This plate hangs the steered drive wheel of a floor-cleaning robot under its frame. Datum: the steering axis at the plate's underside.

- Two frame rails, 40 wide and centred 110 to each side, are welded on top.
- Two hangers for the scrub deck's links stand beside the plate, their inner faces 140 to each side, from 46 to 132 aft.
- Below sits a bearing of 165 outside diameter, held by ten M5 on a 148 circle, the first at 18°. Its turning ring, 124 across, must run free.
- On top, 120 ahead, stands a gear motor: 50 spigot, four M6 on a 65 square. Hold this distance within 0.2 after welding.
- A gear case closes against the underside, reaching 154 ahead and 118 elsewhere: four M4 at ±108, ±74.
- An angle reader takes two M3, 80 aft at ±14.
- Two travel stops are welded below, 109 to 130 ahead and up to 127 out.
- Load: 2.6 kN upright, with 600 N m in braking.
- Wet floors; 200 a year.

Everything here hangs on two seats staying true to each other, and welding would move them. So the plate is laser-cut from S235, drilled and tapped, and the seats are cut afterwards in one set-up: a 165.12 recess for the bearing and a 50.02 bore for the motor. That one set-up fixes the gears' 120 mm.

It is 12 mm thick. The recess takes 2, which leaves 10 mm of thread for the bearing's M5 screws, twice their diameter. The 132 opening clears the turning ring by 4 mm all round.

The outline is a plain 280 × 297 rectangle with rounded corners. Its sides just meet the link hangers, so it can't be wider; they stand 10 mm outside the rails, giving a ledge for the weld, and its front edge lies 18 mm beyond the gear case. The travel stops also fall well inside it. The seats are masked when the frame is powder coated.

CAD program (build123d, mm):

```python
"""Steering plate."""

import math
from build123d import *

SIDES = (1, -1)
CUT = Mode.SUBTRACT
STEER_Y = -640
MODULE = 2
RING_TEETH = 100
PINION_TEETH = 20
PINION_Y = STEER_Y - MODULE * (RING_TEETH + PINION_TEETH) / 2
SLEW, SLEW_PCD = (80, 165, 22), (97, 148)  # crossed roller bearing 80 x 165 x 22
STEER_T, SLEW_SEAT, STEER_PILOT = 12, 2, 50
CASE_SCREWS = (216, 148)
LINK_X = 140


def polar(r, angle):
    return r * math.cos(math.radians(angle)), r * math.sin(math.radians(angle))


def circle_of(d, count, first=0):
    return [polar(d / 2, first + 360 * k / count) for k in range(count)]


def corners(w, h):
    return [(s * w / 2, t * h / 2) for s in SIDES for t in SIDES]


def both(half):
    """An outline that is symmetric about x = 0, from its right half."""
    return [*half, *((-p[0], *p[1:]) for p in half[::-1] if p[0])]


def outline(points):
    """A sketch through corners (x, y) or (x, y, radius)."""
    with BuildSketch(mode=Mode.PRIVATE) as sketch:
        turn = sum(a[0] * b[1] - a[1] * b[0] for a, b in zip(points, [*points[1:], points[0]]))
        Polygon(*[p[:2] for p in (points if turn > 0 else points[::-1])], align=None)
        for x, y, r in (p for p in points if len(p) > 2):
            fillet(sketch.vertices().sort_by_distance((x, y, 0))[0], r)
    return sketch.sketch


def rounded(w, h, r, x=0, y=0):
    if 2 * r < min(w, h):
        return outline([(x + s * w / 2, y + t * h / 2, r) for s, t in ((-1, -1), (1, -1), (1, 1), (-1, 1))])
    with BuildSketch(mode=Mode.PRIVATE) as sketch, Locations((x, y)):
        SlotOverall(max(w, h), min(w, h), rotation=90 * (h > w)) if w != h else Circle(w / 2)
    return sketch.sketch


def disc(d, x=0, y=0):
    return rounded(d, d, d, x, y)


def prism(sketch, start, end, plane=Plane.XY, mode=Mode.ADD):
    """Extrudes a sketch from start to end along the plane's normal (XZ looks to -y)."""
    extrude(plane.offset(start) * sketch, end - start, dir=plane.z_dir, mode=mode)


def rods(d, start, end, points=((0, 0),), plane=Plane.XY, mode=Mode.ADD):
    prism(Sketch([disc(d, *p).face() for p in points]), start, end, plane, mode)


def holes(d, points=((0, 0),), plane=Plane.XY, start=-800, end=800):
    rods(d, start, end, points, plane, CUT)


def make_plate(points, t, *drilled):
    """A flat piece with holes (diameter, places); a hole of a thread's own size is tapped."""
    with BuildPart() as plate:
        prism(outline(points), 0, t)
        for d, places in drilled:
            holes(d, places)
    return plate.part


def motor_screws():
    return [(x, y + PINION_Y - STEER_Y) for x, y in corners(65, 65)]


READER_SCREWS = [(s * 14, 80) for s in SIDES]


def steering_seats():
    """Diameter, place and depth of the bearing's recess and of the motor's bore; one set-up after welding cuts both, and so sets the gears' distance."""
    return [(SLEW[1] + 0.12, (0, 0), SLEW_SEAT), (STEER_PILOT + 0.02, (0, PINION_Y - STEER_Y), STEER_T)]


with BuildPart() as plate:
    add(make_plate(both([(LINK_X, -172, 20), (LINK_X, 125, 5)]), STEER_T, (132, [(0, 0)]),
                   (5, circle_of(SLEW_PCD[1], 10, 18)), (6, motor_screws()), (3, READER_SCREWS), (4, corners(*CASE_SCREWS))))
    for d, point, depth in steering_seats():
        holes(d, [point], end=depth)

result = plate.part
```
